Trays stand side by side in a server at 16.9 mm pitch, and their metal fronts must touch each other at least every 10 mm of height. Design the part that makes this contact; every tray has the same one.

Datum: x from the tray's middle, y back from its front, z up from its underside. It mounts on the rear of a steel web at y 11, over 2.2 mm studs at x 0, z 11.4, 31.6, 48.6 and 67.4, whose heads will be formed over it. Steel flanges run forward from the web to y 4, outer faces at x ±7.4. Below z 8.4, steel ears stand at x ±6.7 to ±7.2; their rear edge slopes from y 11.8 at the top to y 15 at z 3.4 and below. The drive's front is at y 15.35, its lid at x -7.6. Air must pass at z 16 to 47. Neighbours slide past along y. Contact must stay light. We need 300,000 a year.

Light contact over a small stroke calls for thin hard strip: stainless 301, 0.1 mm, from a progressive die. All bends have a radius of 0.4 mm, four thicknesses, so that the strip doesn't crack.

One side has nine arched fingers, 3.7 mm wide at 7.6 mm pitch. The other is a flat land at x -7.6, level with the drive's lid. The next tray's land therefore stands at x 9.3; the fingers peak at 9.8 and are pressed in by 0.5 mm. Each toe is free to slide as its arch flattens.

The fingers spring from a wall that runs back to y 15.15, which gives them length and still clears the drive by 0.2 mm. The land ends in a bent-in lip, and runs on below the last strap as a tongue outside the ear, for the lowest finger.

The base is cut away between four straps, 4.2 mm high, that take the studs; the air passes there.

The model, in FreeCAD:

```python
"""EMI spring."""

import math

import FreeCAD as App
import Part
from FreeCAD import Vector

DRIVE_BOTTOM = 7.4
DRIVE_T = 15
BEZEL_W = 14.8
BEZEL_D = 10.5
VENT_MID = 31.6
STUD_Z = (11.4, VENT_MID, 48.6, 67.4)
STUD_HOLE = 2.45
SHEET = 0.5
WEB_BACK = BEZEL_D + SHEET
FLANGE_X = 6.9
FOIL, FOIL_R = 0.1, 0.4
FINGERS, FINGER_W, FINGER_PITCH, FINGER_MID = 9, 3.7, 7.6, 36.3
SPINE_X, SPINE_TOP, STRAP_W, SPRING_VENT_W, SPRING_VENT_Y = 7.2, 69.5, 4.2, 10.2, (12, 13.9)
FINGER_SEAT, BASE_Y, FAR_X = FLANGE_X + SHEET + FOIL / 2, WEB_BACK + FOIL / 2, DRIVE_BOTTOM - DRIVE_T + FOIL / 2
FINGER_PATH = [(0, BASE_Y), (6.4, BASE_Y), (6.4, 15.1), (7.7, 15.1), (9.8, 12.2), (FINGER_SEAT, 5.4), (FINGER_SEAT, 3.4)]
FAR_PATH = [(0, BASE_Y), (FAR_X, BASE_Y), (FAR_X, 13.2), (FAR_X + 0.5, 14.1)]  # a land for the next tray's fingers, flush with the drive's lid
BEADS, BEAD_W, BEAD_H = ((4.8, 3), (2.1, 0.6)), 0.6, 0.1  # rib and pip: distance from the peak, length


def strip(path, thickness, radius, low, high):
    """A strip that is bent along its middle line, from low to high."""
    points = [Vector(x, y, low) for x, y in path]

    def side(a, b):
        leg = (b - a).normalize()
        return Vector(leg.y, -leg.x, 0) * (thickness / 2)

    here = points[0] + side(points[0], points[1])
    edges = []
    # Along one side, across the end, and back along the other side
    for run in (points, points[::-1]):
        for a, b, c in zip(run, run[1:], run[2:]):
            leg_in, leg_out = (b - a).normalize(), (c - b).normalize()
            half_angle = leg_in.getAngle(leg_out) / 2
            setback = (radius + thickness / 2) * math.tan(half_angle)
            bend_start = b - leg_in * setback + side(a, b)
            bend_end = b + leg_out * setback + side(b, c)
            inward = (leg_out - leg_in).normalize()
            centre = b + inward * ((radius + thickness / 2) / math.cos(half_angle))
            bend_mid = centre - inward * (bend_start - centre).Length
            edges.append(Part.LineSegment(here, bend_start).toShape())
            edges.append(Part.Arc(bend_start, bend_mid, bend_end).toShape())
            here = bend_end
        across = side(run[-2], run[-1])
        near, far = run[-1] + across, run[-1] - across
        edges.append(Part.LineSegment(here, near).toShape())
        edges.append(Part.LineSegment(near, far).toShape())
        here = far
    return Part.Face(Part.Wire(edges)).extrude(Vector(0, 0, high - low))


def finger_heights():
    return [FINGER_MID + (k - (FINGERS - 1) / 2) * FINGER_PITCH for k in range(FINGERS)]


def spring_vents():
    """The EMI spring is open between the straps that the studs hold."""
    return [(low + STRAP_W / 2, high - STRAP_W / 2) for low, high in zip(STUD_Z, STUD_Z[1:])]


def beads(plane, along, length, sunk):
    """An embossed rib on each finger, along the plane's x, or the hollows under them."""
    wide, narrow = BEAD_W / 2 + BEAD_H, BEAD_W / 2
    origin, up = Vector(0, 0, 0), Vector(0, 0, 1)
    if length > BEAD_W:
        reach = (length - BEAD_W) / 2
        profile = Part.makePolygon([
            Vector(-reach, -wide, 0),
            Vector(-reach, wide, 0),
            Vector(-reach, narrow, BEAD_H),
            Vector(-reach, -narrow, BEAD_H),
            Vector(-reach, -wide, 0),
        ])
        rib = Part.Face(profile).extrude(Vector(2 * reach, 0, 0))
        half_cone = Part.makeCone(wide, narrow, BEAD_H, origin, up, 180)
        ends = [half_cone.rotated(origin, up, turn).translated(Vector(x, 0, 0)) for turn, x in ((-90, reach), (90, -reach))]
        rib = rib.multiFuse(ends).removeSplitter().Solids[0]
    else:
        rib = Part.makeCone(wide, narrow, BEAD_H)

    ribs = []
    for z in finger_heights():
        placed = rib.copy()
        position = plane.multVec(Vector(along, -z, -FOIL if sunk else 0))
        placed.Placement = App.Placement(position, plane.Rotation)
        ribs.append(placed)
    return ribs


tongue = finger_heights()[0]
foot, strap = tongue - FINGER_W / 2, STUD_Z[0] - STRAP_W / 2
peak, toe = Vector(*FINGER_PATH[4], 0), Vector(*FINGER_PATH[5], 0)
slope = (toe - peak).normalize()
outward = Vector(-slope.y, slope.x, 0)

# The base, a wall back to the spine, and fingers from the spine forward; on the far side, the land
spring = strip(FINGER_PATH, FOIL, FOIL_R, foot, SPINE_TOP)
spring = spring.fuse(strip(FAR_PATH, FOIL, FOIL_R, tongue, SPINE_TOP)).removeSplitter()

# Below the last strap the land runs on as a tongue outside the steel ear, for the next tray's lowest finger
spring = spring.cut(Part.makeBox(BEZEL_W, 1, strap, Vector(-BEZEL_W, WEB_BACK + FOIL + FOIL_R - 1, 0)))

# Openings in the base and in the wall
for low, high in [(0, strap), *spring_vents()]:
    spring = spring.cut(Part.makeBox(SPRING_VENT_W, 2, high - low, Vector(-SPRING_VENT_W / 2, WEB_BACK - 1, low)))
for low, high in spring_vents():
    vent = Part.makeBox(SPINE_X, SPRING_VENT_Y[1] - SPRING_VENT_Y[0], high - low, Vector(0, SPRING_VENT_Y[0], low))
    spring = spring.cut(vent)

# The gap above each finger
for z in finger_heights():
    gap = Part.makeBox(BEZEL_W, 40, FINGER_PITCH - FINGER_W, Vector(SPINE_X, -20, z + FINGER_W / 2))
    spring = spring.cut(gap)
spring = spring.removeSplitter()

finger_face = App.Placement(peak + outward * (FOIL / 2), App.Rotation(slope, Vector(0, 0, -1), outward, "ZXY"))
for along, length in BEADS:
    spring = spring.fuse(beads(finger_face, along, length, False))
    spring = spring.cut(beads(finger_face, along, length, True))

studs = [Part.makeCylinder(STUD_HOLE / 2, 2, Vector(0, WEB_BACK - 1, z), Vector(0, 1, 0)) for z in STUD_Z]
spring = spring.cut(studs)

result = spring.removeSplitter()
Part.show(result)
```
